- Job: the platform of a rolling tailstock. It joins the stand above to the wheels below.
- Datum: the platform's centre, x toward the work. Its top is 196 mm above the floor.
- Above: the stand's base, centred at x = -117. Its cross walls lie 184 to 192 mm either side of that, its side walls at y = ±351 to ±361.
- Below: wheel-carrying plates at y = ±303 to ±315. Wheels 135 mm across at x = ±297.5, y = ±360, their tops 167.5 mm above the floor.
- Guard plates below the long edges, outer faces at y = ±446.
- Two upright M20 clamp studs at x = ±348, y = 0. Each nut presses down with up to 35 kN, and a 30 mm tube props the platform beneath it.
- Load: 4.9 kN of work, plus the stand.
- Welding shop: spatter, dust, boots.
- 40 a year.

The stand and the plates that carry the wheels are welded to it, so it is a flat S235 plate, laser cut with all its openings in one pass.

It is 10 mm thick, which puts its underside at 186 mm, 18.5 mm clear of the wheels. At 750 mm long it covers the wheels, which reach x = ±365, by 10 mm at each end. At 892 mm wide it ends flush with the guard plates.

The clamp studs pass through 22 mm holes. The nut's force goes straight down into the tube below, so it hardly bends the plate.

Under the stand a window of 320 x 540 mm takes out 13 kg. Its edge stays 24 mm inside the cross walls and 81 mm inside the side walls, which leaves plate on both sides of their welds. The window's corners have a 40 mm radius. The outer corners are rounded to 2 mm and the outline is broken by 0.5 mm, since hands and shins meet it.

The model, in CadQuery:

```python
"""Deck. The origin is the centre of its underside, 186 mm above the floor."""

import cadquery as cq

GAP = 1696
CLEAR = {4: 4.5, 5: 5.5, 6: 6.6, 8: 9, 10: 11, 12: 13.5, 16: 17.5, 20: 22}  # clearance holes
EDGE_BREAK, CORNER_R = 0.5, 2  # on the cut edges, hole mouths and plate corners that a hand meets
CARRIAGE_X = -GAP - 155
DECK_L = 750
DECK_W = 892
DECK_T = 10
DECK_WINDOW = (320, 540)  # under the stand
CLAMP_X = 348
TAIL_X = 272

window = (
    cq.Workplane("XY")
    .center(-GAP - TAIL_X - CARRIAGE_X, 0)
    .rect(*DECK_WINDOW)
    .extrude(DECK_T)
    .edges("|Z")
    .fillet(40)
)

deck = (
    cq.Workplane("XY")
    .rect(DECK_L, DECK_W)
    .extrude(DECK_T)
    .edges("|Z")
    .fillet(CORNER_R)
    .faces("<Z or >Z")
    .edges()
    .chamfer(EDGE_BREAK)
    .cut(window)
    .faces(">Z")
    .workplane(origin=(0, 0, DECK_T))
    .pushPoints([(-CLAMP_X, 0), (CLAMP_X, 0)])
    .hole(CLEAR[20])
)

result = deck
```
